A two-stage planetary drive in a hip exoskeleton has one fixed outer gear for both stages. This is that gear. Heights are measured from the floor it stands on.

- Planets: three in each stage, 27 teeth, module 0.4, 20° pressure angle, centres 9 mm from the axis. The first stage lies at 0.1 to 3.1 mm, the second at 6.3 to 11.3 mm.
- Between them turns a carrier of 26.5 mm diameter.
- Housing: aluminium bore of 32.5 mm. The output turns 11.4 mm above the floor.
- Two 2 mm pins, pressed into the housing opposite each other at 4.55 mm height, reach in to a radius of 14.9 mm and must keep the gear from turning.
- Torque: 12 N m for seconds, either way, in grease.
- 80 a year.

The planets' centres and their pitch radius of 5.4 mm fix the teeth: 2 × (9 + 5.4) / 0.4 = 72. One straight toothing serves both stages, so a single broach cuts it through the full 11 mm. The blank is turned from 42CrMo4, cross-drilled, broached, then hardened and ground outside.

Between the stages no teeth are needed. There I turn a groove 2.5 mm wide and 30.2 mm in diameter, just deeper than the tooth roots at 29.8 mm. The pin holes open into it, so the broach never crosses their edges.

The outside is 0.04 mm smaller than the bore. The ring slides in on retaining compound and is turned by hand until the pins enter its 2.2 mm holes. If the compound let go, each pin would carry 12 / (2 × 0.0162) = 370 N. On 2 × 1.13 mm of wall that is about 165 MPa, which hardened steel bears.

The model, in build123d:

```python
"""Ring gear. The floor it stands on is at z = -17.4, and z points up from it to the output."""

import math
from functools import cache
from build123d import *

MODULE, PRESSURE_ANGLE, BACKLASH = 0.4, 20, 0.03
SUN_TEETH = 18
PLANET_TEETH = 27
RING_TEETH = SUN_TEETH + 2 * PLANET_TEETH
FACE, FIRST_FACE, FLOAT = 5, 3, 0.1                 # width of the teeth in the second and the first stage, and end float beside each planet
RING_D, RING_PLAY = 32.5, 0.04  # the ring slides in on retaining compound, and is turned by hand until its pins enter
RING_GROOVE_D, RING_GROOVE_W = 30.2, 2.5
RING_PIN_L = 3
RING_PIN_HOLE = 2.2
CARRIER_T = 3
OUTPUT_BACK = -6
PLANET2_Z = OUTPUT_BACK - FLOAT - FACE              # underside of the second stage's planets
CARRIER_Z = PLANET2_Z - FLOAT - CARRIER_T
PLANET1_Z = CARRIER_Z - FLOAT - FIRST_FACE
FLOOR_Z = PLANET1_Z - FLOAT
RING_L = 11
RING_PIN_Z = CARRIER_Z + FLOAT + RING_GROOVE_W / 2
TUBE_END = -18.6


def polar(r, angle):
    return (r * math.cos(math.radians(angle)), r * math.sin(math.radians(angle)))


def spaced(count, start=0):
    return [start + 360 * k / count for k in range(count)]


def bevelled(corners):
    """The points of an outline whose corners are (r, z) or (r, z, chamfer)."""
    points = []
    for k, (r, z, *chamfer) in enumerate(corners):
        if not chamfer:
            points.append((r, z))
            continue
        for other in (corners[k - 1], corners[(k + 1) % len(corners)]):
            share = chamfer[0] / math.dist((r, z), other[:2])
            points.append((r + (other[0] - r) * share, z + (other[1] - z) * share))
    return points


def half_section(corners):
    """The sketch of a turned piece."""
    with BuildSketch(Plane.XZ) as sketch:
        with BuildLine():
            Polyline(*bevelled(corners), close=True)
        make_face()
    return sketch.sketch


def toothed(teeth, root_r, tip_r, thinner):
    """Involute teeth, the first on +x."""
    pitch_r = MODULE * teeth / 2
    base_r = pitch_r * math.cos(math.radians(PRESSURE_ANGLE))
    involute = lambda r: math.tan(math.acos(min(base_r / r, 1))) - math.acos(min(base_r / r, 1))
    half = lambda r: math.degrees((math.pi * MODULE / 2 - thinner) / (2 * pitch_r) + involute(pitch_r) - involute(r))
    foot_r, step = max(base_r, root_r), 360 / teeth
    with BuildLine() as tooth:
        for way in (-1, 1):
            ThreePointArc(*[polar(r, way * half(r)) for r in (foot_r, pitch_r, tip_r)])
            if root_r < foot_r:
                Line(*[polar(r, way * half(r)) for r in (root_r, foot_r)])
        CenterArc((0, 0), tip_r, -half(tip_r), 2 * half(tip_r))
        CenterArc((0, 0), root_r, half(root_r), step - 2 * half(root_r))
    return Face(Wire([edge.rotate(Axis.Z, angle) for angle in spaced(teeth) for edge in tooth.edges()]))


RING_BORE = MODULE * (RING_TEETH - 2)
RING_SECTION = [
    (RING_BORE / 2, FLOOR_Z + RING_L, 0.2), ((RING_D - RING_PLAY) / 2, FLOOR_Z + RING_L, 0.2), ((RING_D - RING_PLAY) / 2, FLOOR_Z, 0.4), (RING_BORE / 2, FLOOR_Z),
    (RING_BORE / 2, RING_PIN_Z - RING_GROOVE_W / 2), (RING_GROOVE_D / 2, RING_PIN_Z - RING_GROOVE_W / 2),
    (RING_GROOVE_D / 2, RING_PIN_Z + RING_GROOVE_W / 2), (RING_BORE / 2, RING_PIN_Z + RING_GROOVE_W / 2)]
RING_PIN_ANGLES = (90, 270)


def radial(angle, radius, z):
    """A plane on a round piece whose z points outward."""
    return Plane((*polar(radius, angle), z), x_dir=(0, 0, 1), z_dir=(*polar(1, angle), 0))


@cache
def ring_teeth():
    return toothed(RING_TEETH, RING_BORE / 2, MODULE * (RING_TEETH / 2 + 1.25), -BACKLASH)


with BuildPart() as ring:
    revolve(half_section(RING_SECTION), Axis.Z)
    extrude(ring_teeth(), TUBE_END, dir=(0, 0, 1), mode=Mode.SUBTRACT)
    with Locations(*[radial(angle, RING_D / 2, RING_PIN_Z) for angle in RING_PIN_ANGLES]):
        Cylinder(RING_PIN_HOLE / 2, 2 * RING_PIN_L, mode=Mode.SUBTRACT)

result = ring.part
```
